An underwater thruster hangs below a small boat on this part, which also brings the motor's lead up to the hull.

Datum: shaft axis, z forward from the motor's mounting face, y up.
- Boat: four M4 nuts with their faces at y = 149.4, x = ±26, z = 5 and 49; a 36 mm hole at z = 22 for the lead. A soft gasket lies between.
- Motor: a 15.8 mm spigot enters 3 mm and its shaft 9 mm. Three M3 × 16 screws, evenly spaced on a 29 mm circle with one straight below the shaft, come from the front, with 11 mm of other parts to clamp.
- Nose fairing in front: 40 mm across, with a 15.6 mm spigot 3 mm long and one central M3 screw.
- Lead: 6.5 mm, leaving the motor at y = 12, sealed by a rubber bush for a 12 mm hole, 4 mm deep.
- Thrust 30 N either way; torque 0.4 N m.
- Sea water, weed. 120 a year.

The lead decides the process. It must turn from the motor's face up through a slim strut, on a curve no drill or mould core can follow. At 120 a year I print the part in PA12 powder, with a 9.5 mm way swept inside it.

The strut is an ellipse, 15 to 16 mm thick over most of its height and 44 to 56 mm long, so weed and water slide past. It keeps about 2.5 mm of nylon each side of the way, but only 1.6 mm at the seam with the pod, where the way bends aft. That is still above the 1 mm or so that the powder needs, and thrust bends the strut least there. Thrust bends it along its long axis: 30 N × 127 mm is 3.8 N m under the flange, below 1 MPa. It flares there into an 8 mm flange of 68 × 72 mm.

The pod is 40 mm across and 48 long. Its 16 mm bore is 12 mm deep and clears the shaft's end. Deep counterbores leave 5 mm under the motor screws' heads, so 16 mm screws reach through the 11 mm behind. The nose takes a threaded insert, and the lead leaves through a 12 mm seat.

The part in build123d (millimetres):

```python
"""Pylon, z forward and y up. UP and FORE are named for the boat's own axes: here UP points forward and FORE points up."""

import math
from build123d import *

WET_Z = 292
RIVET_H = 2.6
GROMMET_HOLE = 12
GROMMET_L = 4
THRUSTER_Z = 140
POD_D = 40
POD_L = 48
POD_BORE = 16
CONE_L = 24
STRUT_TOP = WET_Z - RIVET_H - THRUSTER_Z
FLANGE_W, FLANGE_L, FLANGE_T, FLANGE_AT = 68, 72, 8, 27
FLANGE_HOLES = [(x, y) for x in (-26, 26) for y in (-22, 22)]
MOTOR_CABLE = 6.5
LEAD_R = 12
LEAD_BEND = 22
MOTOR_PCD, MOTOR_ANGLES, MOTOR_SEAT = 29, (30, 150, 270), 5
MOTOR_HOLES = [(MOTOR_PCD / 2 * math.cos(math.radians(a)), MOTOR_PCD / 2 * math.sin(math.radians(a))) for a in MOTOR_ANGLES]
SHAFT_FORE = 9
UP = (0, 0, 1)
FORE = (0, 1, 0)
BASE = (Align.CENTER, Align.CENTER, Align.MIN)
CLEAR = {2.5: 2.9, 3: 3.4, 4: 4.5}


def pierced(width, length, radius, *holes, at=(0, 0)):
    """A rounded rectangle with groups of holes, each (diameter, places)."""
    with BuildSketch(mode=Mode.PRIVATE) as sketch:
        with Locations(at):
            RectangleRounded(width, length, radius)
        for diameter, places in holes:
            with Locations(*places):
                Circle(diameter / 2, mode=Mode.SUBTRACT)
    return sketch.face()


def facing(point, way=UP):
    """A place whose z axis points that way."""
    return Plane(point, z_dir=way).location


level = lambda y: Plane((0, y, FLANGE_AT), x_dir=(1, 0, 0), z_dir=(0, 1, 0))
with BuildPart() as pylon:
    for y, chord, thickness in ((8, 44, 15), (STRUT_TOP - FLANGE_T - 14, 56, 16), (STRUT_TOP - FLANGE_T - 4, 58, 18), (STRUT_TOP - FLANGE_T + 1, 66, 26)):
        with BuildSketch(level(y)):
            Ellipse(thickness / 2, chord / 2)
    loft(ruled=True)
    Cylinder(POD_D / 2, POD_L, align=BASE)
    with Locations((0, 0, POD_L)):
        Cylinder(POD_D / 2 + 0.3, CONE_L, align=BASE, mode=Mode.SUBTRACT)  # room for the nose cone
    with BuildSketch(level(STRUT_TOP)):
        add(pierced(FLANGE_W, FLANGE_L, 10, (CLEAR[4], FLANGE_HOLES)))
    extrude(amount=-FLANGE_T)
    with Locations(facing((0, STRUT_TOP, LEAD_BEND), FORE)):
        Hole(GROMMET_HOLE / 2, depth=GROMMET_L)
    Cylinder(POD_BORE / 2, SHAFT_FORE + 3, align=BASE, mode=Mode.SUBTRACT)
    with BuildLine(Plane.YZ):  # the motor lead's way up the strut
        FilletPolyline((LEAD_R, -2), (LEAD_R, LEAD_BEND), (STRUT_TOP + 1, LEAD_BEND), radius=LEAD_BEND)
    with BuildSketch(Plane.XY.offset(-2)):
        with Locations((0, LEAD_R)):
            Circle(MOTOR_CABLE / 2 + 1.5)
    sweep(mode=Mode.SUBTRACT)
    with Locations(*[(x, y, POD_L) for x, y in MOTOR_HOLES]):
        CounterBoreHole(CLEAR[3] / 2, 3.3, POD_L - MOTOR_SEAT, depth=POD_L)
    with Locations((0, 0, POD_L)):
        CounterBoreHole(2, POD_BORE / 2, 3, depth=11)

result = pylon.part
```
